This bracket holds a work light out over the operator's hands, in front of the machine's top rail.

Datum: the middle of the rail's top face; x along the rail, y to the rear.
- Rail: 30 mm wide, slotted along its middle, with M5 nuts at x ±150.
- Light: 870 x 110 x 40 mm, 2.4 kg, centred at y -258, its top level with the rail's top. It has four M5 threads at x ±190 and ±210, y -288.
- The light should not visibly sag or shake.
- The bracket is seen from below and wiped now and then.
- Yearly quantity: 12.

Rail top and lamp top are level, so a flat plate joins them and no bend is needed. I cut it by laser from 5 mm stainless 304, which stays bare.

A bar 75 mm deep lies across the rail. Two arms, 54 mm wide, run forward to feet that cover the lamp's screws. A solid plate would add 226 x 245 x 5 mm of steel between the arms, about 2.2 kg, just where weight costs most.

The arms are weakest where they leave the bar. Each carries about 3.5 N m there from half the lamp and its own foot. With a section modulus of 54 x 5² / 6 = 225 mm³ that is 15 MPa. Their sag is about 0.4 mm.

The plate tips over the rail's front edge, 15 mm from its screws, so each M5 pulls with about 300 N. Two corners per arm are rounded to 15 mm. Two spare 5.5 mm holes lie in the feet.

The part in CadQuery (millimetres):

```python
"""Light bracket. Drawn from the middle of the lamp rail."""

import cadquery as cq

BOTH = (-1, 1)
CLEAR = {3: 3.4, 4: 4.5, 5: 5.5, 6: 6.6, 8: 9, 10: 11, 12: 13.5}
BRACKET_T = 5
HALF = 15
DIAL_Y = -40
POST_SPAN = 415
FRONT_Y = DIAL_Y - POST_SPAN
LIGHT_Y = -713
LIGHT_SCREWS, LIGHT_BRACKET_SCREWS = [(s * x, -30) for s in BOTH for x in (190, 210)], (-150, 150)


def symmetric(*points):
    """The right half of an outline, with its left half."""
    return [*points, *((-x, y) for x, y in reversed(points))]


light = LIGHT_Y - FRONT_Y
rounded = ((113, -60), (167, light + 58))
bracket = (
    cq.Workplane("XY")
    .polyline(symmetric((113, -60), (113, light - 47), (225, light - 47), (225, light + 58), (167, light + 58), (167, HALF)))
    .close()
    .extrude(BRACKET_T)
    .edges("|Z")
    .filter(lambda e: (round(abs(e.Center().x)), round(e.Center().y)) in rounded)
    .fillet(15)
    .faces(">Z")
    .workplane(origin=(0, 0, 0))
    .pushPoints(
        [(x, 0) for x in LIGHT_BRACKET_SCREWS]
        + [(x, light + y) for x, y in LIGHT_SCREWS]
        + [(s * 197, light + 5) for s in BOTH]
    )
    .hole(CLEAR[5])
)

result = bracket
```
